- Carries a robot's wrist and its drive below the forearm's twist joint.
- Datum: elbow axis; z up the forearm, x outward.
- Twist joint: flange seats at z = −105, 12 M3 on 74 mm. Its 68 mm barrel hangs down to −182.
- Wrist reducer at z = −300: face at x = 15, 52 across, pilot 20, four M4 on 42 mm, output toward −x.
- Wrist motor at z = −211.5: same face, 40 across, pilot 20, three M3 on 32 mm. It slides 0.5 each way to tension a belt outside the frame.
- The wrist's 60 mm drum turns 90° each way between x = −25 and 14. The hand's plate turns with it, 40 from the axis, 60 wide and from x = −38 to 58, so it passes the frame's end and edges.
- Covers fix at x = −13 and 23 (y ±30, z −200) and at y = ±42 (x −10 and 20, z −124 and −178).
- Worst load: 132 N sideways at the fingertips, 327 below the wrist.
- 8 a year.

A ring above and a plate at the wrist have to stay square to each other, so I mill both from one piece of 7075-T6. A blade from x = −13 to 23 joins them.

The barrel hangs inside the blade, in a window 70 mm wide that leaves 1 mm a side and 5 mm below it. Two rails of 7 × 36 mm remain beside it. The ring's bore runs on 8 mm below the ring, so that the window's rounded upper corners clear the barrel.

Lower down the blade is cut back to an 8 mm plate, from x = 15 to 23, which gives room for motor and drum. The drum's end passes it by 1 mm. The weakest line that takes the whole moment crosses the reducer's upper counterbores: 132 N × 342 mm = 45 N·m on (62 − 16) × 8² / 6 = 491 mm³, or 92 MPa.

The motor's pilot sits in a slot and its screws in 4 mm holes, so it can slide. Small holes in the rails take cable ties.

CAD program (CadQuery, mm):

```python
"""Forearm frame."""

import math
import cadquery as cq

FOREARM = 300
PITCH = {3: 0.5, 4: 0.7}
TAP_DRILL = {3: 2.5, 4: 3.3}
CLEAR = {3: 3.4, 4: 4.5}
COUNTERBORE = {3: 6.5, 4: 8.0}
LEAD_IN = 0.4  # chamfer on seats and spigots
BELT_PITCH = 3
SMALL_TEETH = 16
MOTOR_PILOT = 20
MOTOR_PCD = 32
BELT_SET, MOTOR_HOLE = 0.5, 4  # a motor slides this far each way, on wide holes, to tension its belt
MEDIUM_BOLTS, MEDIUM_BODY = (74, 12, 15), 64  # size 17
BARREL_WALL = 2
JOINT_SEAT = -27
RING_T = 10  # every ring that carries a joint
FOREARM_COVER_SCREWS = [(-30, -200), (30, -200)]
FOREARM_TWIST_Z = -78  # output face
ARM_BACK, ARM_DEPTH = -26, 42
FOREARM_BLADE, WRIST_PLATE_X = (-13, 23), 15
FOREARM_MID = sum(FOREARM_BLADE) / 2
LIP_SCREWS = [(FOREARM_MID + x, z) for x in (-15, 15) for z in (-124, -178)]
WRIST_BELT_TEETH = 75
WRIST_CENTRES = (WRIST_BELT_TEETH - SMALL_TEETH) * BELT_PITCH / 2
WRIST_GEAR_PCD = 42


def tapped(places, size, depth):
    """Threads; under a blind one the tap drill runs on for two and a half pitches."""
    core, deep = TAP_DRILL[size] / 2, depth + 2.5 * PITCH[size]
    tip = deep + core / math.tan(math.radians(59))
    tool = (
        cq.Workplane("XZ")
        .polyline([(0, 0), (size / 2, 0), (size / 2, -depth), (core, -depth), (core, -deep), (0, -tip)])
        .close()
        .revolve(360, (0, 0, 0), (0, 1, 0))
        .val()
    )
    return places.eachpoint(lambda loc: tool.moved(loc), True)


top, wrist_z, motor_z, d = FOREARM_TWIST_Z + JOINT_SEAT, -FOREARM, WRIST_CENTRES - FOREARM, ARM_DEPTH
inner, outer = FOREARM_BLADE
plate = outer - WRIST_PLATE_X

# the blade, from the elbow's axis; its sides run tangent into the wrist's boss
wrist_r, shoulder_z = 29, -200
rise = shoulder_z - wrist_z
angle = math.atan2(rise, d) - math.acos(wrist_r / math.hypot(d, rise))
side_y, side_z = wrist_r * math.cos(angle), wrist_z + wrist_r * math.sin(angle)
blade = (
    cq.Workplane("YZ", origin=(inner, 0, 0))
    .moveTo(-d, top - RING_T)
    .lineTo(-d, shoulder_z)
    .lineTo(-side_y, side_z)
    .threePointArc((0, wrist_z - wrist_r), (side_y, side_z))
    .lineTo(d, shoulder_z)
    .lineTo(d, top - RING_T)
    .close()
    .extrude(outer - inner)
    .edges("|X")
    .edges(cq.selectors.BoxSelector((-50, -50, shoulder_z - 1), (50, 50, shoulder_z + 1)))
    .fillet(40)
)

# the twist joint's ring, which takes in the top of the blade under it
ring = (
    cq.Workplane("XY", origin=(0, 0, top - RING_T))
    .polyline([
        (-ARM_BACK, -d), (d, -24), (d, 24), (-ARM_BACK, d),
        (ARM_BACK, d), (-d, 24), (-d, -24), (ARM_BACK, -d),
    ])
    .close()
    .extrude(RING_T)
    .edges("|Z")
    .edges(">X or <X")
    .fillet(20)
)
frame = blade.union(ring)

# the twist joint stands here
window_top, window_bottom = top - RING_T, -187
window = (
    cq.Workplane("XY", origin=(0, 0, (window_top + window_bottom) / 2))
    .box(100, 70, window_top - window_bottom)
    .edges("|X")
    .fillet(7.5)
)
frame = frame.cut(window)

# room for the wrist's drum and motor
drum_room = cq.Workplane("XY").box(WRIST_PLATE_X - inner, 100, 79, centered=(False, True, False)).translate((inner, 0, wrist_z - 40))
motor_room = (
    cq.Workplane("YZ", origin=(inner, 0, motor_z - 9))
    .slot2D(18 + 43, 43, 90)
    .extrude(WRIST_PLATE_X - inner)
)
frame = frame.cut(drum_room).cut(motor_room)

# bore and threads for the twist joint
joint_face = cq.Workplane("XY", origin=(0, 0, top))
frame = (
    frame.copyWorkplane(joint_face)
    .hole(MEDIUM_BODY + 2 * BARREL_WALL, RING_T + 8)
    .faces(">Z")
    .edges(cq.selectors.RadiusNthSelector(-1))
    .chamfer(LEAD_IN)
)
pcd, count, start = MEDIUM_BOLTS
frame = frame.cut(tapped(joint_face.polarArray(pcd / 2, start, 360, count), 3, 7))

# pockets
for s in (-1, 1):
    pockets = (
        cq.Workplane("XZ", origin=(FOREARM_MID, s * (34 + d) / 2, (-275 - 192) / 2))
        .rarray(18, 1, 2, 1)
        .box(12, 83, d - 34)
        .edges("|Y")
        .fillet(5.8)
    )
    frame = frame.cut(pockets)

# for cable ties
ties = [*[(FOREARM_MID, z) for z in (-126, -152, -178)], *[(FOREARM_MID + x, z) for x in (-8.5, 8.5) for z in (-140, -168)]]
frame = frame.cut(cq.Workplane("XZ").pushPoints(ties).circle(CLEAR[3] / 2).extrude(d, both=True))
# threads through both lips
frame = frame.cut(cq.Workplane("XZ").pushPoints(LIP_SCREWS).circle(3 / 2).extrude(d, both=True))

# the wrist's seat, with its lead-in on the inside
frame = (
    frame.copyWorkplane(cq.Workplane("YZ", origin=(outer, 0, wrist_z)))
    .hole(MOTOR_PILOT, plate)
    .edges(cq.selectors.BoxSelector(
        (WRIST_PLATE_X - 1, -11, wrist_z - 11), (WRIST_PLATE_X + 1, 11, wrist_z + 11), boundingbox=True
    ))
    .chamfer(LEAD_IN)
)

# the seat of the motor's pilot, drawn out for the belt's tension
pilot = MOTOR_PILOT + 0.1
frame = frame.cut(
    cq.Workplane("YZ", origin=(WRIST_PLATE_X, 0, motor_z))
    .slot2D(pilot + 2 * BELT_SET, pilot, 90)
    .extrude(plate)
)

# cap screws of the wrist's gear and of the motor
frame = (
    frame.copyWorkplane(cq.Workplane("YZ", origin=(outer, 0, wrist_z)))
    .polarArray(WRIST_GEAR_PCD / 2, 45, 360, 4)
    .cboreHole(CLEAR[4], COUNTERBORE[4], 4, plate)
)
frame = (
    frame.copyWorkplane(cq.Workplane("YZ", origin=(outer, 0, motor_z)))
    .polarArray(MOTOR_PCD / 2, 90, 360, 3)
    .cboreHole(MOTOR_HOLE, COUNTERBORE[3], 3, plate)
)

# cover screws, on both faces of the blade
outside = cq.Workplane("YZ", origin=(outer, 0, 0)).pushPoints(FOREARM_COVER_SCREWS)
inside = cq.Workplane("ZY", origin=(inner, 0, 0)).pushPoints([(z, y) for y, z in FOREARM_COVER_SCREWS])
frame = frame.cut(tapped(outside, 4, 8)).cut(tapped(inside, 4, 8))

result = frame
```
